Each wheel of a wooden toy is a flat disc without a centre hole. This part joins the disc to the axle.

- Wheel: 2.5 mm thick, with two 1.8 mm pilot holes on a 12 mm circle.
- Screws: 2.3 × 4 mm self-tapping with 4.5 mm flanges, driven from the axle side. Their tips must not come out of the wheel's outer face.
- Axle: plain 2.0 mm steel, ending 0.5 mm from the wheel's inner face.
- The frame is 6 mm from the wheel's inner face and must not be rubbed.
- Torque: 0.016 N m, all of it through one wheel at worst.
- Pushed on by hand; the wheel should run true.
- 200,000 a year.

The screw decides the thickness of the flange: 4 mm less the wheel's 2.5 leaves 1.5 mm, and the tip ends flush with the outer face. The flange is about 22 mm across, a broad seat that holds the wheel square. Its rim has 42 teeth that mesh with nothing.

A tapered boss, 5.5 mm at its root, brings the total length to 5 mm, 1 mm clear of the frame. The axle fills 4.5 mm of it. The screw flanges stay about 1 mm from the boss wall, outside its 0.3 mm fillet. The screws pass freely through 2.6 mm holes and bite only in the wheel; at stall each carries 15.9 / (2 × 6) = 1.3 N.

I mould it in acetal, which is springy enough for three narrow crush ribs in the bore. They should go on with about 70 N and hold about 0.07 N m, so creep can take half and leave twice the load.

CAD program (CadQuery, mm):

```python
"""Hub gear. A gear that meshes with nothing: it is the wheel's hub."""

from math import acos, cos, degrees, pi, radians, sin, tan
import cadquery as cq

SCREW_HOLE_D = 2.6
GRIP_BORE = 1.9
GRIP_ROOT_D = 2.05
GRIP_RIB_W = 0.2
GEAR_RIBS = 3
LEAD_IN = 0.3
MODULE, PRESSURE_ANGLE, ROOT_ROUND = 0.5, 20, 0.15
BOSS_FILLET = 0.3
HUB_TEETH, HUB_T, HUB_SCREW_CIRCLE = 42, 1.5, 12
HUB_BOSS_D, HUB_L = 5.5, 5


def polar(r, angle):
    return r * cos(radians(angle)), r * sin(radians(angle))


def toothed_outline(teeth, addendum=1.0, dedendum=1.25):
    """Involute teeth, the first on +X."""
    pitch_r = MODULE * teeth / 2
    base_r = pitch_r * cos(radians(PRESSURE_ANGLE))
    tip_r, root_r = pitch_r + MODULE * addendum, pitch_r - MODULE * dedendum
    thickness = MODULE * pi / 2
    involute = lambda r: tan(acos(base_r / r)) - acos(base_r / r)
    half_angle = lambda r: degrees(thickness / 2 / pitch_r + involute(pitch_r) - involute(r))
    foot_r = root_r + ROOT_ROUND
    flank_r = (foot_r + tip_r) / 2
    step = 360 / teeth
    outline = cq.Workplane("XY").moveTo(*polar(foot_r, -half_angle(foot_r)))
    for k in range(teeth):
        mid = 360 * k / teeth
        flank = lambda r, side: polar(r, mid + side * half_angle(r))
        outline = (
            outline
            .threePointArc(flank(flank_r, -1), flank(tip_r, -1))
            .threePointArc(polar(tip_r, mid), flank(tip_r, 1))
            .threePointArc(flank(flank_r, 1), flank(foot_r, 1))
            .threePointArc(polar(root_r, mid + step / 2), polar(foot_r, mid + step - half_angle(foot_r)))
        )
    return outline.close()


def press_bore(bottom, top, ribs=GEAR_RIBS):
    """The bore that grips a 2 mm shaft by its crush ribs, with a lead-in at each mouth."""
    r = GRIP_BORE / 2
    grooves = cq.Workplane("XY", origin=(0, 0, bottom)).circle(GRIP_ROOT_D / 2).extrude(top - bottom)
    crush_ribs = (
        cq.Workplane("XY", origin=(0, 0, bottom))
        .polarArray(r, 0, 360, ribs)
        .rect(r, GRIP_RIB_W)
        .extrude(top - bottom)
    )
    core = (
        cq.Workplane("XZ")
        .polyline([(0, bottom), (r + LEAD_IN, bottom), (r, bottom + LEAD_IN), (r, top - LEAD_IN), (r + LEAD_IN, top), (0, top)])
        .close()
        .revolve(360, (0, 0, 0), (0, 1, 0))
    )
    return grooves.cut(crush_ribs).union(core)


teeth, bore = toothed_outline(HUB_TEETH), press_bore(0, HUB_L)
boss = cq.Workplane("XY", origin=(0, 0, HUB_T)).circle(HUB_BOSS_D / 2).extrude(HUB_L - HUB_T, taper=1)
screw_holes = (
    cq.Workplane("XY")
    .polarArray(HUB_SCREW_CIRCLE / 2, 0, 360, 2)
    .circle(SCREW_HOLE_D / 2)
    .extrude(HUB_T)
)
hub = (
    teeth.extrude(HUB_T)
    .union(boss)
    .faces("%CONE").edges("<Z").fillet(BOSS_FILLET)
    .cut(bore)
    .cut(screw_holes)
)

result = hub
```
